Grease pumped into a saw spindle's bearings should stay beside them and not creep away along the hollow housing. The part that holds it back turns with the 30 mm shaft at 2520 rpm inside a 55 mm bore, clamped by the shaft's locknut between a 6206 bearing's inner ring, 40 mm in outside diameter, and a spacer tube of 38 mm. At one of its two places on each spindle a 6 mm grease port opens into the bore with its centre 10 mm from the bearing's face, and must stay on the bearing's side of the barrier; shaft and barriers are pushed into the housing together through the 55 mm bore, and two spindles a machine make 120 parts a year.

The barrier is a disc on a sleeve, turned from C45 in one piece so that it also passes on the locknut's clamping force.

The disc is 54 mm across and 3 mm thick. It runs 0.5 mm from the housing all round, close enough to hold grease back without rubbing, and still passes through the 55 mm bore when the shaft is fitted.

The sleeve keeps the disc 15 mm from the bearing. The grease port's far edge lies at 13 mm, so the grease enters 2 mm on the right side of the disc. At 38 mm outside, the sleeve bears on the inner ring only and keeps clear of the stationary outer one.

Sleeve, disc and bore are cut in one chucking, so the disc runs true in its narrow gap. The 30.1 mm bore slides over the shaft. Both ends are ground parallel, because a wedge in the clamped stack would bend the shaft.

The model, in CadQuery:

```python
"""Grease baffle."""

import cadquery as cq

HOUSING_BORE = 55
BEARING_BORE = 30
BAFFLE_L = 18
BAFFLE_T = 3
BAFFLE_D = HOUSING_BORE - 1
SPACER_BORE = BEARING_BORE + 0.1
SPACER_D = 38
LEAD_IN = 0.5  # chamfer in the mouth of a bore


def make_grease_baffle():
    """A sleeve that bears on an inner ring; its disc keeps the grease at the bearing."""
    disc = (
        cq.Workplane("XY", origin=(0, 0, BAFFLE_L - BAFFLE_T))
        .circle(BAFFLE_D / 2)
        .extrude(BAFFLE_T)
        .edges("%CIRCLE")
        .chamfer(0.5)
    )
    return (
        cq.Workplane("XY")
        .circle(SPACER_D / 2)
        .extrude(BAFFLE_L - BAFFLE_T)
        .faces("<Z")
        .edges()
        .chamfer(0.5)
        .union(disc)
        .faces(">Z")
        .workplane(origin=(0, 0, BAFFLE_L))
        .hole(SPACER_BORE)
        .edges("%CIRCLE")
        .edges(cq.selectors.RadiusNthSelector(0))
        .chamfer(LEAD_IN)
    )


result = make_grease_baffle()
```
